- Job: hold the turning bell of a drone's rotor motor to its bearings, and pass the propeller's lift to them.
- Datum: the bell's top face; all depths run down from it.
- Bell: bore 17.02 mm, 11 mm deep.
- Below it: two 6003 bearings (17 mm bore, 10 mm wide) with a 16 mm spacer between their inner rings. The stack ends at 47 mm.
- Below the stack: a 30 mm bore, then open space, until the speed controller at 68.5 mm.
- Above: the propeller's hub lies on the bell and needs centring. Its bore is 26.04 mm, 7 mm deep.
- Load: 560 N of lift at 2,620 rpm. Motor torque goes from bell to hub through their own screws.
- The bearings must come off for service. Rain and spray reach the shaft.
- 1,200 a year.

Lift pulls the bell upward, so the shaft is a bolt: a head above the bell, a nut under the lower bearing, and everything between them clamped. It carries no drive torque, and 560 N is only about 3 MPa in an M16 thread. Stainless 303 is strong enough, turns well and needs only passivating.

The head is 26 mm across and 3 mm high. It stands above the bell and centres the propeller's hub with 0.04 mm of play, so no separate spigot is needed. Two flats, 22 mm apart, hold it while the nut is tightened.

The shank is 17 mm for 44 mm, through the bell and into the lower bearing. From there it steps down to M16 x 1.5, so both bearings slide over the thread without touching it. The threaded end is 23 mm long. It takes a lock nut, 24 mm across flats, inside the 30 mm bore, and stops 1 mm short of the controller.

The part in build123d (millimetres):

```python
"""Motor shaft. Its head and nut clamp the bell and both inner rings, and carry the lift. z points up, and the bell's top face lies at z = 69."""

from build123d import *

def outline(points, plane=Plane.XY, radius=0):
    """A sketch through points (x, y) or (x, y, corner radius)."""
    with BuildSketch(plane) as sketch:
        Polygon(*[p[:2] for p in points], align=None)
        for p in points:
            if r := (p[2] if len(p) > 2 else radius):
                fillet(sketch.vertices().sort_by_distance((*p[:2], 0))[0], r)
    return sketch.sketch


def turned(profile, mode=Mode.ADD):
    """Revolves a profile of (radius, z) about z."""
    revolve(outline(profile, Plane.XZ), Axis.Z, mode=mode)


DECK_Z = 20
BEARING = (17, 35, 10)
BEARING_FOOT = DECK_Z + 2
BELL_TOP = 69
SHAFT_D = BEARING[0]
SHAFT_HEAD = (26, 3)
SHAFT_END = 1.5
NUT_THREAD = 16
SHAFT_TOP = BELL_TOP + SHAFT_HEAD[1]
SHAFT_FLATS = 22
MOTOR_SHAFT = [(0, SHAFT_TOP), (SHAFT_HEAD[0] / 2 - 0.5, SHAFT_TOP), (SHAFT_HEAD[0] / 2, SHAFT_TOP - 0.5), (SHAFT_HEAD[0] / 2, BELL_TOP), (SHAFT_D / 2, BELL_TOP), (SHAFT_D / 2, BEARING_FOOT + 3),
               (NUT_THREAD / 2, BEARING_FOOT + 2.5), (NUT_THREAD / 2, SHAFT_END + 0.8), (NUT_THREAD / 2 - 0.8, SHAFT_END), (0, SHAFT_END)]

with BuildPart() as shaft:
    turned(MOTOR_SHAFT)
    Box(SHAFT_FLATS, 30, 200, mode=Mode.INTERSECT)

result = shaft.part
```
